Inside a ball valve, line pressure pushes the stem upwards against the body. We need the ring that lies between them, as a bearing and as the first seal before the packing.

With the top of the stem's collar as datum: the collar is 34 mm across and the stem above it 22 mm. The body's recess is 34.8 mm wide, and its flat roof is 1.5 mm above the collar, with a 22.5 mm hole for the stem. At the 29 bar test the push can reach 2.6 kN, if pressure acts on the whole collar. The stem makes quarter turns, about 40 cycles a day for eight years, and nobody can grease it.

It is wetted by hydrocarbon solvents and mildly acid water between -15 and 70 °C. The ring is slipped over the stem before that goes into the body. Quantity: 800 a year.

Two steel faces turning on each other under 2.6 kN, without grease, would gall and leak. A PTFE ring runs dry, resists the solvents and yields enough to seal. A glass filling keeps it from creeping away under load.

The neighbours set most of it. It is 1.5 mm thick, to fill the gap, and its 22.1 mm bore slips over the stem. The outside is the free choice. At 32 mm the ring lies wholly on the collar and stays 1.4 mm clear of the recess wall, so it can swell with heat without jamming there. The bearing face, outside the 22.5 mm hole, is then π × (16² − 11.25²) = 407 mm², which takes 2,600 / 407 = 6.4 MPa at the test pressure.

It is a plain ring, turned and parted from tube.

The model, in CadQuery:

```python
"""Stem thrust washer."""

import cadquery as cq

STEM_R = 11
THRUST_T = 1.5
BOX_R = 16

inner = STEM_R + 0.05
outer = BOX_R
height = THRUST_T

result = cq.Workplane("XY").circle(outer).circle(inner).extrude(height)
```
